The steel barrel of our diffusion pump, 184 mm in outside radius, is cooled by water in a coil of three lengths. This is the lowest.

Heights are from the top of the three support arms; the foreline is at 0 degrees. The coil leaves the wall at 27 degrees and height 14 mm to meet a connecting tube. After about four turns it leaves the wall again at 46 degrees and height 88 mm, and a coupling at 60 degrees joins it to the next length. Both connections need a straight end. At 120 degrees a block, 10 mm thick and 70 mm wide, sits on the wall with its middle at height 58.5 mm, and the tube must pass above and below it.

The whole circuit is about 15 m long and has 4 bar across it. It takes up 2,600 W, and the water may warm by 10 K at most. We make 120 pumps a year.

Copper tube carries heat well, bends easily and can be brazed to the barrel, so the vacuum wall itself stays dry. The bore follows from the circuit. In 8 x 0.8 mm tube 7 L/min runs at 3.6 m/s and loses about 0.025 x 15 / 0.0064 x 500 x 3.6^2 = 380,000 Pa, which is the 4 bar available. That flow warms by 2,600 / (0.117 x 4,186) = 5.3 K. But 3.6 m/s erodes copper in steady service, where about 2.4 m/s is the usual limit. A valve ahead of the circuit must therefore hold the flow to 4.5 L/min, which runs at 2.3 m/s and warms by 2,600 / (0.075 x 4,186) = 8.3 K, still within the 10 K.

The winding leaves 0.1 mm to the wall for braze.

Four even turns between the given ends would have a pitch of 18.3 mm and leave 10.3 mm between tubes. The 10 mm block would not fit there, since the tube climbs more than 1 mm across its width. I wind the first 1.4 turns at 10 mm and the rest at 22.8 mm, which leaves 14.8 mm.

Each end runs on straight for 34 mm and so leaves the wall, which gives a coupling room.

The part in build123d (millimetres):

```python
"""Lower coil. Its windings start on +x at z = 0, which is at 27 degrees and height 14 mm on the barrel."""

from math import acos, cos, degrees, radians, sin
from build123d import *

BRAZE_GAP = 0.1
BARREL_R = 184
RISER_X = 266
RISER_D = 88.9
COIL_D = 8
COIL_T = 0.8
COIL_PITCH = 22.8
COIL_ANGLE = 280
COIL_JOINT = 60
COIL_R = BARREL_R + BRAZE_GAP + COIL_D / 2
FORE_R = RISER_D / 2 + BRAZE_GAP + COIL_D / 2
LINK_ANGLE = degrees(acos((COIL_R + FORE_R) / RISER_X))  # the common tangent of this coil and the one round the foreline's riser
SPLAY = 14  # the ends leave the wall this far before a joint, to give its coupling room
COIL_WINDS = [[(540 - LINK_ANGLE, 10), (900 + COIL_JOINT - SPLAY, COIL_PITCH)], [(1440 - 2 * SPLAY, COIL_PITCH)],
              [(1080 + COIL_ANGLE - COIL_JOINT - SPLAY, COIL_PITCH)]]
COIL_TAIL = 34
UP = (Align.CENTER, Align.CENTER, Align.MIN)


def polar(r, angle, z=0):
    return Vector(r * cos(radians(angle)), r * sin(radians(angle)), z)


def around(r, angle, z):
    """A place on a circle, with its x pointing outward."""
    return Rot(0, 0, angle) * Pos(r, 0, z)


def on_wall(r, angle, z):
    """A place on a round wall, with its z pointing outward and its y up."""
    return Plane(polar(r, angle, z), x_dir=polar(1, angle + 90), z_dir=polar(1, angle)).location


def annulus(d, bore, h):
    with BuildPart() as part:
        Cylinder(d / 2, h, align=UP)
        Hole(bore / 2)
    return part.part


def tube(path, d, wall):
    with BuildPart() as part:
        with BuildSketch(Plane(path @ 0, z_dir=path % 0)):
            Circle(d / 2)
            Circle(d / 2 - wall, mode=Mode.SUBTRACT)
        sweep(path=path)
    return part.part


def winding(radius, turn, pitch):
    """Coil tube rising anticlockwise from +x, a quarter turn or less at a time."""
    steps = int(turn // 90) + 1
    rise = pitch * turn / 360 / steps
    with BuildPart() as arc:
        with BuildLine():
            Helix(pitch, rise, radius)
        with BuildSketch(Plane.XZ), Locations((radius, 0)):
            Circle(COIL_D / 2)
            Circle(COIL_D / 2 - COIL_T, mode=Mode.SUBTRACT)
        sweep(is_frenet=True)
    return [around(0, k * turn / steps, k * rise) * arc.part for k in range(steps)]


radius = COIL_R
winds = COIL_WINDS[0]
tail = COIL_TAIL
lead = Line((0, 0), (0, COIL_TAIL))

angle = z = 0
with BuildPart() as part:
    with Locations(on_wall(0, 270, 0) * Pos(radius, 0)):
        add(annulus(COIL_D, COIL_D - 2 * COIL_T, tail))
    for turn, pitch in winds:
        with Locations(around(0, angle, z)):
            add(winding(radius, turn, pitch))
        angle, z = angle + turn, z + turn * pitch / 360
    with Locations(around(radius, angle, z)):
        add(tube(lead, COIL_D, COIL_T))

result = part.part
```
